- Job: join a solid wheel journal to the end of a tubular axle on a rail-running greenhouse robot.
- Datum: the tube's end face, on the axle's centreline.
- Tube: stainless steel 304, 40 mm outside, 36 mm inside, open inward.
- Journal: stainless steel 303, 19.96 mm diameter, reaching 57 mm into the tube.
- Tube and journal both have a 6 mm cross hole, 27 mm inward of the datum.
- At the driven end a gear motor's hub, 20 mm bore and 32 mm outside, must stop 3 mm outward of the datum.
- Load: 63 N m rotating bending and up to 24 N m torque.
- Humid air with dripping water.
- 20 needed a year.

The piece fills the space between journal and tube, so it is a plain turned bush in stainless steel 304 with a collar.

The 35.9 mm spigot leaves 0.1 mm in the tube, and the 20 mm bore leaves 0.04 mm around the journal. Both gaps take retaining compound. A 6 mm hole right across, 30 mm from the outer face, lets one pin pass through tube, sleeve and journal, so torque does not depend on the bond alone.

The spigot is 57 mm long to spread the bending. Its peak pressure on the tube is 6 × 63,000 / (57² × 35.9) = 3.2 MPa. Over the full 60 mm bore, the journal's is 5.3 MPa.

The 40 mm collar is 3 mm thick. It sets the depth in the tube and gives the motor's hub its stop. A 1 mm chamfer leads the spigot in.

Bare 6061-T6 would not suit the dripping water: the collar lies open between a stainless tube and a stainless journal, and would corrode in their place. Stainless steel 304 is the tube's own metal and close to the journal's, so the collar is not eaten for them; the sleeve weighs 0.34 kg, where aluminium would weigh 0.11 kg. Retaining compound cures slowly between stainless faces, so both gaps need its activator.

The part in CadQuery (millimetres):

```python
"""Axle sleeve, turned from stainless steel 304."""

import cadquery as cq

AXLE_D, AXLE_WALL, JOURNAL_D, AXLE_SLEEVE_L, AXLE_COLLAR = 40, 2, 20, 60, 3  # a tube with a sleeve and a journal in each end
JOURNAL_PIN = -AXLE_SLEEVE_L / 2


def make_axle_sleeve():
    """Sleeve and journal have their origin on the sleeve's outer face; z points to the wheel."""
    spigot = AXLE_D - 2 * AXLE_WALL - 0.1
    collar = cq.Workplane("XY").circle(AXLE_D / 2).extrude(-AXLE_COLLAR)
    bore = cq.Workplane("XY").circle(JOURNAL_D / 2).extrude(-AXLE_SLEEVE_L)
    pin = cq.Workplane("YZ", origin=(0, 0, JOURNAL_PIN)).circle(6 / 2).extrude(AXLE_D / 2, both=True)
    return (
        cq.Workplane("XY")
        .circle(spigot / 2)
        .extrude(-AXLE_SLEEVE_L)
        .faces("<Z")
        .edges()
        .chamfer(1)
        .union(collar)
        .cut(bore)
        .faces(">Z")
        .edges()
        .chamfer(0.5)
        .cut(pin)
    )


result = make_axle_sleeve()
```
